This upright wall divides a driverless stacker's front body from its mast. Positions are (x from the centre line, height above the floor), in mm.

- Closes the space between side walls whose inner faces are at x ±413.65, from height 40 up to the covers. The walls end at height 1166; on top of them stand tabs for the covers, which reach in to x ±409.65.
- The covers' rear edges rest on a rubber strip, whose underside runs through (409, 1203), (330, 1246.5), (240, 1252.5), (172, 1296.5) and (0, 1300), mirrored.
- Front face: two guide rails at x ±160, tapped M6 from behind at heights 194 to 554, every 60. They must be free to align. Braking pushes them with 7 kN together at height 250.
- Also in front: electrical plate, M8 at (±306, 803/970/1137); battery clamp, M8 at (-345/-375, 819); console, M6 at (±130, 1190/1240).
- Behind: hose clips, M5 at (±225, 297.5).
- Grommets for 30 mm holes at (388, 660), (388, 705), (310, 700) and (70, 700).
- 300 a year, indoors.

Much of what is in the body hangs on this wall, so I make it one flat plate, plasma-cut from 19 mm S235, with no stiffeners to get in the way of the rails. Plasma cuts the outline and the four 30 mm holes. The screw holes are too small for it in this thickness: they are drilled, and all but the rails' are tapped.

The 7 kN braking push acts 254 mm inside the side walls: 3.5 kN x 254 mm = 0.89 kN m. A strip 250 mm high carries that at 59 MPa.

The thickness also gives an M8 screw room for two diameters of thread, so the electrical plate, clamp and console need no nuts behind.

The 14 rail holes are 7 mm for M6 screws. That play lets the rails take their line from the runners before they are tightened.

The top edge follows the covers in straight runs, so the rubber strip supports them across the full width. The price is mass, about 150 kg. The edges are broken on both faces before welding and coating.

CAD program (CadQuery, mm):

```python
"""Bulkhead."""

import cadquery as cq

T3 = 3.04
T6 = 6.35
T19 = 19.05
SIDES = (1, -1)
HALF_W = 420
WALL_TOP = 1166
WALL_X = HALF_W - T6
DECK_Z = 156.9  # underside of the deck that carries the battery
DECK_TOP = DECK_Z + T19
SILL_Z = 40
BULKHEAD_TOP = [(409, WALL_TOP), (409, 1203), (330, 1246.5), (240, 1252.5), (172, 1296.5), (0, 1300)]
CROSS_Z = 284
HOSE_CLIP_X = 225
HOSE_HOLES = [(388, 660), (388, 705)]
LOOM_HOLES = [(310, 700), (70, 700)]
WAY_HOLE = 30
GUIDE_X = 160
GUIDE_Z = (184, 564)
GUIDE_PITCH = 60
CLIP_ARM = 13.5
BATTERY = ((-395, -213), (190, 405), 600)
CLAMP_X = -360
GEAR_SCREWS = [(s * 306, z) for s in SIDES for z in (803, 970, 1137)]
BRACKET_X, BRACKET_SCREWS = 152, (1190, 1240)


def both_halves(points):
    """The corners of an outline that is symmetric about u = 0, from those of its right half."""
    return [*points, *((-p[0], *p[1:]) for p in points[::-1] if p[0])]


def grid(u, v, at=(0, 0)):
    """The corners of a rectangle of holes."""
    return [(at[0] + a * u / 2, at[1] + b * v / 2) for a in SIDES if a > 0 or u for b in SIDES if b > 0 or v]


BULKHEAD_WAYS = HOSE_HOLES + LOOM_HOLES
GUIDE_HOLES = list(range(GUIDE_Z[0] + 10, GUIDE_Z[1], GUIDE_PITCH))
GUIDE_SPOTS = [(s * GUIDE_X, z) for s in SIDES for z in GUIDE_HOLES]
HOSE_CLIP_SPOTS = grid(2 * HOSE_CLIP_X, 0, (0, CROSS_Z + CLIP_ARM))
BATTERY_TOP = DECK_TOP + T3 + BATTERY[2]
CLAMP_SPOTS = grid(30, 0, (CLAMP_X, BATTERY_TOP + 40))

bulkhead = (
    cq.Workplane("XZ")
    .polyline(both_halves([(WALL_X, SILL_Z), (WALL_X, WALL_TOP), *BULKHEAD_TOP]))
    .close()
    .pushPoints(BULKHEAD_WAYS)
    .circle(WAY_HOLE / 2)
    .pushPoints(GEAR_SCREWS + CLAMP_SPOTS)
    .circle(8 / 2)
    .pushPoints(GUIDE_SPOTS)
    .circle(7 / 2)  # wide: the rails take their line from the runners, and are shimmed into one plane
    .pushPoints(HOSE_CLIP_SPOTS)
    .circle(5 / 2)
    .pushPoints([(s * (BRACKET_X - 22), z) for s in SIDES for z in BRACKET_SCREWS])
    .circle(6 / 2)
    .extrude(T19)
)

result = bulkhead
```
